- The job: a second cylinder behind the first in a pneumatic gripper, and the part that the robot's adapter holds.
- Measure from the rear joint face, z forward, and the centre axis. A 6 mm cover lies behind; the front housing joins at z 35.
- Piston 94.8 mm, 10.5 thick, rear face moving from z 1 to 16.5. Its front dish, 44 mm by 4 deep, must not touch.
- A 24.96 mm rod passes forward, sealed.
- The front cylinder's piston stops here with its 56 mm hub at z 33, pushing 7,920 N.
- Adapter, through the cover: M10 screws at 30/150/270° and 6 mm pins at 0/180°, radius 56, reaching 14 mm in. Or long screws from the front, through the front housing's 8.5 mm holes at the same three angles.
- Front joint: two 6 mm pins at 0/180°, radius 56. Eight M5 screws pass at radius 55.5, at 15/70/110/165/193/240/300/347°.
- A 1 mm rubber gasket seals each joint, 95 mm inside and 100 outside, with an 11 mm eye round each air passage. The front one has its seat here, the rear one in the cover.
- Two air passages at x ±15, y −53; 6 bar. The one at x −15 feeds behind the piston, the other in front of it.
- Grooves for switches and their leads run along the outside, in line with the neighbours': 13 mm round at 90/210/330°, centred at radius 62.5, and one 12.5 mm wide at 48°, from radius 51.2 outward.
- Carried by a robot, so light. 400 a year.

This is a round body with a bore and a wall, so it is turned from aluminium 7075-T6 and then drilled. The outside grooves, gasket seat, air slots and pin slot are milled. Hard anodising and honing give the piston ring its running face.

The 95 mm bore is 28 deep: 15.5 of stroke, 10.5 of piston and 1 mm at each end. A recess 58 mm wide and 2 deep puts the front piston's stop at z 33. The wall left between is 5 mm, too short for a seal groove with lands, so a 4.5 mm boss reaches into the piston's dish. The rod bore becomes 9.5 mm long, and the boss still clears the dish by 0.5 mm.

The M10 threads are 15 mm deep, one and a half diameters in aluminium. At the front joint one pin sits in a reamed hole and the other in a 6.04 mm slot, so that small errors in pin spacing don't jam the joint.

CAD program (FreeCAD, mm):

```python
"""Booster housing."""

import FreeCAD as App
import Part
from FreeCAD import Vector
import math

TAP_DRILL = {2.5: 2.05, 3: 2.5, 4: 3.3, 5: 4.2, 6: 5.0, 10: 8.5}
DRILL_POINT = 140
REAM_STOCK, REAM_RUN_OUT = 0.2, 1  # the pilot drill is so much smaller and deeper
LEAD_IN = 0.3
SEAM_EDGE = 0.15
SEAL_LEAD_ANGLE = 20
BODY_D = 125
COVER_H = 6
BOOSTER_H = 35
JAW_ANGLES = (90, 210, 330)
SIDE_ANGLES = (30, 150, 270)
MOUNT_R = 56
MOUNT_THREAD = 10
MOUNT_DEPTH = 21
DOWEL_ANGLES = (0, 180)
DOWEL_D = 6
DOWEL_DEPTH = 8.5
DOWEL_SLOT_L, DOWEL_SLOT_W = 7, 6.04
LOCATE_DEPTH = 20
COVER_SCREW_ANGLES = (15, 70, 110, 165, 193, 240, 300, 347)
COVER_SCREW_R = 55.5
COVER_SCREW_CLEAR_D = 5.5
JAW_STROKE = 13
BORE_D, BORE_DEPTH, ROD_BORE_D, ROD_MOUTH = 95, 28, 25, 0.6
MOUTH_D, MOUTH_L = 96.4, 3.5  # wider than the free piston seal, which so passes the air slot uncut
MOUTH_RAMP_L = round((MOUTH_D - BORE_D) / 2 / math.tan(math.radians(SEAL_LEAD_ANGLE)), 1)
WEDGE_ANGLE = 40
PISTON_STROKE = round(JAW_STROKE / math.tan(math.radians(WEDGE_ANGLE)), 1)
PISTON_T = 10.5
END_GAP = (BORE_DEPTH - PISTON_STROKE - PISTON_T) / 2
REAR_DISH_DEPTH = 4
PISTON_HUB_H = 3
BOSS_D = 42
HUB_RECESS_D, HUB_RECESS_DEPTH = 58, PISTON_HUB_H - END_GAP  # the front piston's stop when the jaws are closed
REAR_PISTON_CLEAR = 0.5
BOOSTER_BOSS_H = REAR_DISH_DEPTH + END_GAP - REAR_PISTON_CLEAR
ROD_GROOVE_D = 29.4
ROD_GROOVE_W = 3.2
ROD_GROOVE_IN = 3.4  # from the face of the boss to the middle of the groove, which leaves the longer land in front
GASKET_FILLET = 2
GASKET_SEAT_DEPTH, GASKET_SEAT_BORE, GASKET_SEAT_D, GASKET_SEAT_EYE_D = 0.75, 92, 100.3, 13
PASSAGES = ((-15, -53), (15, -53))
PASSAGE_D = 4.2
FEED_D, FEED_R, FEED_W = 20, 44.7, 2  # crescent slots from the passages into the bore
FEED_Z = (MOUTH_L - FEED_W, BORE_DEPTH - FEED_W)
LEAD_GROOVE_D = 13
SWITCH_ANGLE, SWITCH_GROOVE_W, SWITCH_GROOVE_R, SWITCH_GROOVE_FILLET = 48, 12.5, 51.2, 3
Z_AXIS = Vector(0, 0, 1)


def polar(radius, angle):
    return radius * math.cos(math.radians(angle)), radius * math.sin(math.radians(angle))


def behind(points, z=0):
    """Places on a rear face, for holes that run forward."""
    return [App.Placement(Vector(x, y, z), App.Rotation(Vector(1, 0, 0), 180)) for x, y in points]


def ahead(points, z):
    return [App.Placement(Vector(x, y, z), App.Rotation()) for x, y in points]


def copies(tool, places):
    return [tool.transformed(place.toMatrix()) for place in places]


MOUNT_HOLES = [polar(MOUNT_R, a) for a in SIDE_ANGLES]
DOWEL_HOLES = [polar(MOUNT_R, a) for a in DOWEL_ANGLES]
COVER_SCREW_HOLES = [polar(COVER_SCREW_R, a) for a in COVER_SCREW_ANGLES]
FEEDS = [tuple(v * FEED_R / math.sqrt(x * x + y * y) for v in (x, y)) for x, y in PASSAGES]


def pocket(d, depth):
    return Part.makeCylinder(d / 2, depth, Vector(0, 0, -depth))


def countersink(outer_d, inner_d):
    depth = (outer_d - inner_d) / 2
    return Part.makeCone(inner_d / 2, outer_d / 2, depth, Vector(0, 0, -depth))


def seat(d, depth):
    return pocket(d, depth).fuse(countersink(d + 2 * LEAD_IN, d))


def drilled(d, depth):
    point = d / 2 / math.tan(math.radians(DRILL_POINT / 2))
    return pocket(d, depth).fuse(Part.makeCone(0, d / 2, point, Vector(0, 0, -depth - point)))


def reamed(d, depth):
    return seat(d, depth).fuse(drilled(d - REAM_STOCK, depth + REAM_RUN_OUT))


def half_section(points):
    """A turned outline, as (radius, z)."""
    corners = [Vector(r, 0, z) for r, z in points]
    return Part.Face(Part.makePolygon(corners + corners[:1]))


def cylinder_outline(boss_h, floor_z):
    """Bore, roof boss and rod bore with its ring groove, as (radius, z), from the mouth to floor_z."""
    bore, rod, boss_z = BORE_D / 2, ROD_BORE_D / 2, BORE_DEPTH - boss_h
    low, high = (boss_z + ROD_GROOVE_IN + way * ROD_GROOVE_W / 2 for way in (-1, 1))
    return [(MOUTH_D / 2 + SEAM_EDGE, 0), (MOUTH_D / 2, SEAM_EDGE), (MOUTH_D / 2, MOUTH_L), (bore, MOUTH_L + MOUTH_RAMP_L),
            (bore, BORE_DEPTH), (BOSS_D / 2, BORE_DEPTH), (BOSS_D / 2, boss_z),
            (rod + LEAD_IN, boss_z), (rod, boss_z + LEAD_IN), (rod, low), (ROD_GROOVE_D / 2, low), (ROD_GROOVE_D / 2, high),
            (rod, high), (rod, floor_z - ROD_MOUTH), (rod + ROD_MOUTH, floor_z)]


def gasket_outline(bore, d, eye_d):
    """A ring with an eye round each air passage."""
    ring, eye, r = d / 2, eye_d / 2, GASKET_FILLET
    eyes, ring_ends = [], []
    for x, y in PASSAGES:
        centre = Vector(x, y, 0)
        reach = centre.Length
        angle = math.degrees(math.atan2(y, x))
        spread = math.degrees(math.acos((reach ** 2 + (ring + r) ** 2 - (eye + r) ** 2) / (2 * reach * (ring + r))))
        fillets, eye_ends = [], []
        for way in (-1, 1):
            # The fillet's centre lies outside both the ring and the eye
            corner = Vector(*polar(ring + r, angle + way * spread), 0)
            on_ring = corner * (ring / (ring + r))
            on_eye = centre + (corner - centre) * (eye / (eye + r))
            inward = (on_ring + on_eye) * 0.5 - corner
            middle = corner + inward * (r / inward.Length)
            fillets.append(Part.Arc(on_ring, middle, on_eye).toShape())
            ring_ends.append(on_ring)
            eye_ends.append(on_eye)
        eye_arc = Part.Arc(eye_ends[0], centre * (1 + eye / reach), eye_ends[1]).toShape()
        eyes.append([fillets[0], eye_arc, fillets[1]])
    between = Part.Arc(ring_ends[1], Vector(0, -ring, 0), ring_ends[2]).toShape()
    around = Part.Arc(ring_ends[3], Vector(0, ring, 0), ring_ends[0]).toShape()
    outer = Part.Face(Part.Wire([*eyes[0], between, *eyes[1], around]))
    inner = Part.Face(Part.Wire(Part.Circle(Vector(), Z_AXIS, bore / 2).toShape()))
    return outer.cut(inner).Faces[0]


def gasket_seat(z):
    """The outer wall backs the gasket against the air; the squeezed rubber spreads inward."""
    outline = gasket_outline(GASKET_SEAT_BORE, GASKET_SEAT_D, GASKET_SEAT_EYE_D)
    return outline.translated(Vector(0, 0, z)).extrude(Vector(0, 0, -GASKET_SEAT_DEPTH))


def lead_grooves():
    return [Part.makeCylinder(LEAD_GROOVE_D / 2, BOOSTER_H, Vector(*polar(BODY_D / 2, a), 0)) for a in JAW_ANGLES]


def switch_groove():
    groove = Part.makeBox(BODY_D / 4, SWITCH_GROOVE_W, BOOSTER_H, Vector(SWITCH_GROOVE_R, -SWITCH_GROOVE_W / 2, 0))
    upright = [e for e in groove.Edges if e.BoundBox.ZLength > BOOSTER_H / 2]
    return groove.makeFillet(SWITCH_GROOVE_FILLET, upright).rotated(Vector(), Z_AXIS, SWITCH_ANGLE)


def dowel_slot():
    r, s = DOWEL_SLOT_W / 2, (DOWEL_SLOT_L - DOWEL_SLOT_W) / 2
    outline = Part.Wire([
        Part.LineSegment(Vector(-s, -r, 0), Vector(s, -r, 0)).toShape(),
        Part.Arc(Vector(s, -r, 0), Vector(s + r, 0, 0), Vector(s, r, 0)).toShape(),
        Part.LineSegment(Vector(s, r, 0), Vector(-s, r, 0)).toShape(),
        Part.Arc(Vector(-s, r, 0), Vector(-s - r, 0, 0), Vector(-s, -r, 0)).toShape()])
    return Part.Face(outline).extrude(Vector(0, 0, -DOWEL_DEPTH))


def feed_slots():
    return [Part.makeCylinder(FEED_D / 2, FEED_W, Vector(x, y, z)) for (x, y), z in zip(FEEDS, FEED_Z)]


body, floor = BODY_D / 2, BOOSTER_H - HUB_RECESS_DEPTH
booster = half_section([
    *cylinder_outline(BOOSTER_BOSS_H, floor), (HUB_RECESS_D / 2, floor), (HUB_RECESS_D / 2, BOOSTER_H),
    (body - SEAM_EDGE, BOOSTER_H), (body, BOOSTER_H - SEAM_EDGE), (body, SEAM_EDGE), (body - SEAM_EDGE, 0),
]).revolve(Vector(), Z_AXIS, 360)
booster = booster.cut(lead_grooves() + [switch_groove()])
booster = booster.cut(gasket_seat(BOOSTER_H))

# Mounting face: three M10 threads and two locating holes on the 112 mm circle
mount_hole = seat(MOUNT_THREAD, MOUNT_DEPTH - COVER_H).fuse(pocket(TAP_DRILL[MOUNT_THREAD], BOOSTER_H))
booster = booster.cut(copies(mount_hole, behind(MOUNT_HOLES)))
booster = booster.cut(copies(reamed(DOWEL_D, LOCATE_DEPTH - COVER_H), behind(DOWEL_HOLES)))

# Joint face: one dowel locates in a hole, the other clocks in a slot
booster = booster.cut(copies(reamed(DOWEL_D, DOWEL_DEPTH), ahead(DOWEL_HOLES[:1], BOOSTER_H)))
booster = booster.cut(copies(dowel_slot(), ahead(DOWEL_HOLES[1:], BOOSTER_H)))
booster = booster.cut(copies(seat(COVER_SCREW_CLEAR_D, BOOSTER_H), behind(COVER_SCREW_HOLES)))
booster = booster.cut(copies(pocket(PASSAGE_D, BOOSTER_H), behind(PASSAGES)))
booster = booster.cut(feed_slots())

result = booster.removeSplitter()
Part.show(result)
```
